Please design a rib for the inner part of an aircraft's outer wing. It keeps both plastic skins in shape and passes their air load, about 150 N at 2.5 g, to the tubes.

Coordinates are s from the trailing edge and h from the flat underside, in mm. The upper skin's inside passes 30, 10; 71, 23; 145, 44; 222, 61; 297, 73; 368, 78; 430, 77; 482, 70; 521, 57. The lower is flat to s = 487 and curves up ahead of that. A leading edge strip has its rear face at s = 546.2.

Three tubes run through: 54 diameter at 375, 39.3; 40 at 285, 27; 20 at 135, 18. So does the ailerons' servo cable, 3.5 diameter at 238, 26. Skins reach 70 °C, and the inside can get damp. 40 a year.

With 150 N to carry, weight and bonding matter more than strength. Six-millimetre plywood gives the thin skins a broad edge to bond to and is light. The laser cuts outline and holes in one go, so all of them line up.

The outline stays 0.15 mm inside the skins for adhesive. It starts at s = 30, because the section behind that is under 10 mm high, and ends at the leading edge strip.

The tube holes are 0.3 mm over size. I keep the web between the two large tubes solid, over 40 mm of it, since the rib also holds them in line with each other.

Two windows lighten the rest, from s = 158 to 252 and from 414 to 508, with rims of 9 mm and corners of 7 mm. The rear one also lets the servo cable through, 12 mm clear of its nearest edge.

Damp would swell bare plywood and in time rot it and loosen its bonds. So before the rib is bonded in, its faces, its front and rear ends and the windows' edges get two thin coats of epoxy varnish. The edges along the skins and the tube holes stay bare for the adhesive, which seals them.

The part in CadQuery (millimetres):

```python
"""Outer rib A."""

import math
import cadquery as cq

GLUE = 0.15
PLY = 6
ROOT_CHORD, TIP_CHORD = 580, 380
OUTER_SPAN = 1936
DROOP = 0.5
CHORD_ANGLE, FLAT_FROM = 2.5, 0.12
UPPER_CURVE = [(0, 0), (0, 0.055), (0.13, 0.155), (0.45, 0.14), (0.75, 0.075), (1, 0)]
SPAR_AT = (375, 37)
SLEEVE_D = 54
OUTER_SPAR_AT = (285, 27)
OUTER_SPAR_D = 40
REAR_SPAR_AT = (135, 18)
REAR_SPAR_D = 20
RIB_TAIL = 30
OUTER_RIB_X = (260, 510, 685, 860, 1035, 1750)
NOSE_STRIP = (10, 14, 6)  # the leading edge strip's radius, height and depth


def tan(a):
    return math.tan(math.radians(a))


def bezier(poles, t):
    poles = [cq.Vector(*p) for p in poles]
    while len(poles) > 2:
        poles = [a + (b - a) * t for a, b in zip(poles, poles[1:])]
    return poles[0] + (poles[1] - poles[0]) * t, (poles[1] - poles[0]).normalized()


def level(x, y):
    """From the chord line's frame to (s, h)."""
    c, s = math.cos(math.radians(CHORD_ANGLE)), math.sin(math.radians(CHORD_ANGLE))
    return x * c - y * s, x * s + y * c


def beside(poles, out, steps, end=1.0):
    """Levelled points at a distance to the left of a Bezier curve, or of a line."""
    curve = [bezier(poles, end * k / steps) for k in range(steps + 1)]
    return [level(p.x - d.y * out, p.y + d.x * out) for p, d in curve]


def chord_at(x):
    return ROOT_CHORD + (TIP_CHORD - ROOT_CHORD) * x / OUTER_SPAN


def even(points):
    """Evenly spaced spline parameters."""
    return [k / (len(points) - 1) for k in range(len(points))]


def foil_height(chord, s):
    top = beside([(chord * (1 - u), chord * v) for u, v in UPPER_CURVE], 0, 100)
    a, b = next((a, b) for a, b in zip(top, top[1:]) if b[0] <= s <= a[0])
    return a[1] + (b[1] - a[1]) * (s - a[0]) / (b[0] - a[0])


def rib_nose(chord):
    """Where a rib ends, behind the leading edge strip."""
    return level(chord - GLUE - NOSE_STRIP[0], 0)[0] + NOSE_STRIP[0] - NOSE_STRIP[2] - GLUE


def rib_window(chord, a, b, rim):
    """A lightening window that leaves a rim under the skins."""
    return (
        cq.Workplane("XY", origin=(0, 0, -PLY))
        .polyline([(a, rim), (b, rim), (b, foil_height(chord, b) - rim), (a, foil_height(chord, a) - rim)])
        .close()
        .extrude(2 * PLY)
        .edges("|Z")
        .fillet(7)
    )


def outer_rib(x, start=RIB_TAIL, thickness=PLY, rim=9):
    chord = chord_at(x + thickness / 2)

    # What fits inside the skins, from nose to tail and back
    upper = beside([(chord * (1 - u), chord * v) for u, v in UPPER_CURVE], GLUE, 20, 0.97)
    flat = [(chord * u, -chord * u * tan(CHORD_ANGLE)) for u in (0.96, 1 - FLAT_FROM)]
    lower = beside([(chord, 0), (chord, -0.028 * chord), *flat], -GLUE, 10)
    tail = beside([flat[1], (0, 0)], -GLUE, 1, 0.97)[-1]

    rib = (
        cq.Workplane("XY")
        .spline(upper, parameters=even(upper))
        .lineTo(*tail)
        .lineTo(*lower[-1])
        .spline(lower[::-1], parameters=even(lower))
        .close()
        .moveTo(*OUTER_SPAR_AT)
        .circle(OUTER_SPAR_D / 2 + GLUE)
        .moveTo(*REAR_SPAR_AT)
        .circle(REAR_SPAR_D / 2 + GLUE)
        .moveTo(SPAR_AT[0], SPAR_AT[1] + x * tan(DROOP))
        .circle(SLEEVE_D / 2 + GLUE)
        .extrude(thickness / 2, both=True)
    )

    # Between the two stations
    stations = cq.Workplane("XY").box(rib_nose(chord) - start, 108, 4 * thickness, centered=(False, False, True))
    rib = rib.intersect(stations.translate((start, -9, 0)))

    for a, b in [(158, 252), (414, chord - 45)]:
        rib = rib.cut(rib_window(chord, a, b, rim))
    return rib


# Before bonding, faces, ends and windows' edges are varnished; the edges along the skins and the tube holes stay bare
result = outer_rib(OUTER_RIB_X[0])
```
